Please design the rear cover of a robot hand, 200 a year. Datum: stand axis, at the palm cover's underside; +y is the back.

- Palm cover: its edges end at y 29, stepped in 1.1 from y 27. They run from x −33 and 35 at z 0, through −42 and 39.5 at 21, −49 and 42.5 at 42, −53.5 and 44.5 at 63, to −55 and 45.5 at 84, then nearly straight up.
- Screw faces at y 27.5: x, z (11.5, 85.9), (−20.3, 78.9), (23.5, 6.9), (−18, 6.9), for 2.5 × 8 screws.
- Servos inside reach y 30.7 and run warm, up to 65 °C; don't touch them.
- Eight flat leads leave at the foot, between x −13 and 15, y 29 to 33.
- A name plate, 49 × 31 × 2, centred on x 1, z 49.4, takes four 3 × 8 screws on 42 × 23.5.
- The fingers' backs need the top open above z 104 on the index side and 86 on the other.

The cover must clear warm servos yet stay slim. I print it in PETG, standing on its wrist end, which keeps support marks off the outside.

It is a crowned shell with a 1.6 mm wall. At the shoulders its inside lies at y 31.8, 1.1 mm beyond the servos, and the crown's outside rises to 36.4. A skirt 0.9 mm thick laps over the palm cover's step, so the seam needs no screws along its length.

Four Ø7.6 bosses reach down to the screw faces. Their counterbores leave 3 mm under each head, so 5 mm of the screw bites.

The crown is curved and the name plate flat, so a raised seat at y 37.8 carries it. Behind each of its screws a boss runs to y 31.8. That gives the 6 mm that a 3 × 8 screw needs beyond the plate, and still clears the servos. A square lower edge would overhang the crown by 1.4 to 2.7 mm in the print and need support on the outside, so the seat's edges slope at 45° down to the crown, all round.

An opening 33 mm wide in the foot lets the leads out.

The model, in CadQuery:

```python
"""Back shell. z counts from the desk: the brief's datum lies at z 37.6."""

import cadquery as cq

CLEAR_D = 2.9
HEAD_ROOM_D = 5.4
SCREW_GRIP = 3
BACK_Y = 27.5
SEAM_Y = 29
PALM_ROWS = [
    (37.6, [(-33, SEAM_Y), (-34, 12), (-33.5, -5.5), (-25.5, -22.5), (-9.5, -31.5), (11.5, -35), (29, -31.5), (36, -11.5), (36, 8), (35, SEAM_Y)]),
    (58.5, [(-42, SEAM_Y), (-42.5, 12.5), (-40, -3), (-28, -17), (-10, -26), (11.5, -32.5), (30, -28.5), (39, -11), (40.5, 8), (39.5, SEAM_Y)]),
    (79.5, [(-49, SEAM_Y), (-49.5, 13), (-48.2, -4.6), (-34, -12), (-11, -15), (12, -21), (29.5, -18.5), (41, -6.5), (43, 9), (42.5, SEAM_Y)]),
    (100.5, [(-53.5, SEAM_Y), (-54, 13.5), (-51.2, -2.8), (-37.5, -8), (-12, -8.5), (11.5, -10), (31, -10.5), (44.3, -5.2), (45.5, 11), (44.5, SEAM_Y)]),
    (121.5, [(-55, SEAM_Y), (-55.5, 13.5), (-52, -0.5), (-38, -7.5), (-12.5, -7.5), (12, -7.5), (31, -7.5), (43.8, -3.8), (45.5, 10.5), (45.5, SEAM_Y)]),
    (142.5, [(-55, SEAM_Y), (-55.5, 13.5), (-52, -0.5), (-38, -7.5), (-12.5, -7.5), (12, -7.5), (31, -7.5), (43, -3), (45, 10.5), (45, SEAM_Y)]),
]
PALM_Z = PALM_ROWS[0][0]
LIP_Y = 27
SKIRT_T = 0.9
TOP_LINE = [(-60, 117), (-45, 124), (-30, 129.7), (-9, 136), (12, 140), (28, 141.7), (39, 141), (46, 137.5), (52, 131)]  # x, z of the back's top edge
CROWN_Y, LID_SHOULDER, LID_WALL, LID_LAND, LID_GAP = 36.4, (3.4, 33.4), 1.6, 1.2, 0.2  # its inside and its bosses stand 1 clear of the servos
LID_PLATE_SCREWS, LID_WRIST_SCREWS, LID_BOSS_D = [(11.5, 123.5), (-20.3, 116.5)], [(23.5, 44.5), (-18, 44.5)], 7.6
CABLE_OPENING = (-14, 19)  # from x to x in the back shell's foot
NAME_PLATE_AT = (1, 87)
NAME_PLATE = (49, 31)
NAME_PLATE_R = 3
NAME_SCREW_PITCH = (42, 23.5)
NAME_SCREWS = [(NAME_PLATE_AT[0] + i * NAME_SCREW_PITCH[0] / 2, NAME_PLATE_AT[1] + j * NAME_SCREW_PITCH[1] / 2) for i in (-1, 1) for j in (-1, 1)]
NAME_PILOT_D = 2.4
NAME_BOSS_D = 6.6
NAME_BOSS_Y = 31.8
NAME_PLATE_Y = 37.8


def back_plane(y):
    """A sketch plane in the hand's x and z, whose normal points to the palm."""
    return cq.Workplane("XZ", origin=(0, y, 0))


def rounds(plane, points, d, amount):
    """Round holes, or bosses, from a plane along its normal."""
    return plane.pushPoints(points).circle(d / 2).extrude(amount)


def above_top(down=0):
    """All that lies above the back's top edge."""
    edge = [(x, z - down) for x, z in TOP_LINE]
    return (
        back_plane(CROWN_Y + 5)
        .moveTo(*edge[0])
        .spline(edge[1:], includeCurrent=True)
        .lineTo(TOP_LINE[-1][0], 160)
        .lineTo(TOP_LINE[0][0], 160)
        .close()
        .extrude(90)
    )


def between_edges(inset, y_from, y_to):
    """What lies between the palm's two back edges, that far inside them."""
    sections = []
    for z, points in PALM_ROWS:
        left, right = points[0][0] + inset, points[-1][0] - inset
        corners = [(left, y_from), (right, y_from), (right, y_to), (left, y_to)]
        sections.append(cq.Wire.makePolygon([cq.Vector(x, y, z) for x, y in corners], close=True))
    return cq.Workplane(obj=cq.Solid.makeLoft(sections))


def lid_body(wall=0):
    """The crowned back of the hand; with a wall, the room under it."""
    run, shoulder = LID_SHOULDER[0] - wall, LID_SHOULDER[1]
    sections = []
    for z, points in PALM_ROWS:
        left, right, base, land = points[0][0] + 1.1 * wall, points[-1][0] - 1.1 * wall, LIP_Y + LID_GAP - wall, SEAM_Y + LID_LAND - 0.4 * wall
        crown = cq.Edge.makeThreePointArc(
            cq.Vector(left + run, shoulder - wall, z),
            cq.Vector((left + right) / 2, CROWN_Y - wall, z),
            cq.Vector(right - run, shoulder - wall, z),
        )
        foot = [cq.Vector(x, y, z) for x, y in ((right, land), (right, base), (left, base), (left, land))]
        sections.append(
            cq.Wire.assembleEdges(
                [
                    crown,
                    cq.Edge.makeTangentArc(crown.endPoint(), crown.tangentAt(1), foot[0]),
                    *[cq.Edge.makeLine(a, b) for a, b in zip(foot, foot[1:])],
                    cq.Edge.makeTangentArc(crown.startPoint(), crown.tangentAt(0) * -1, foot[-1]),
                ]
            )
        )
    return cq.Workplane(obj=cq.Solid.makeLoft(sections))


def name_seat(depth):
    """The outline of the name plate's seat, that far below the plate."""
    return (
        cq.Sketch()
        .rect(NAME_PLATE[0] + 2 * depth, NAME_PLATE[1] + 2 * depth)
        .vertices()
        .fillet(NAME_PLATE_R + depth)
    )


LID_SCREWS = LID_PLATE_SCREWS + LID_WRIST_SCREWS

room = (
    lid_body(LID_WALL)
    .cut(cq.Workplane("XY", origin=(0, 0, PALM_Z + 2)).rect(200, 200).extrude(-10))
    .cut(above_top(2))
)
for points, d, y in ((LID_SCREWS, LID_BOSS_D, BACK_Y), (NAME_SCREWS, NAME_BOSS_D, NAME_BOSS_Y)):
    room = room.cut(rounds(back_plane(CROWN_Y), points, d, CROWN_Y - y))

# flat seat for the name plate; its edges slope at 45 degrees, to print without support
seat_depth = NAME_PLATE_Y - CROWN_Y + 2.3
seat = (
    cq.Workplane("XZ", origin=(NAME_PLATE_AT[0], NAME_PLATE_Y, NAME_PLATE_AT[1]))
    .placeSketch(name_seat(0), name_seat(seat_depth).moved(cq.Location(cq.Vector(0, 0, seat_depth))))
    .loft()
)

cable_opening = (
    cq.Workplane("XY", origin=(sum(CABLE_OPENING) / 2, SEAM_Y, PALM_Z))
    .box(CABLE_OPENING[1] - CABLE_OPENING[0], 2 * (CROWN_Y - SEAM_Y - 2.6), 2, centered=(True, True, False))
    .edges("|Z")
    .fillet(1.5)
)

lid = (
    lid_body()
    .cut(above_top())
    .union(seat)
    .cut(room)
    .cut(between_edges(SKIRT_T, LIP_Y - 1, SEAM_Y + LID_GAP))
    .union(rounds(back_plane(BACK_Y), LID_SCREWS, LID_BOSS_D, -2))
    .cut(cable_opening)
    .cut(rounds(back_plane(BACK_Y), LID_SCREWS, CLEAR_D, -SCREW_GRIP))
    .cut(rounds(back_plane(BACK_Y + SCREW_GRIP), LID_SCREWS, HEAD_ROOM_D - 0.2, -10))
    .cut(rounds(back_plane(NAME_BOSS_Y), NAME_SCREWS, NAME_PILOT_D, -10))
)

result = lid
```
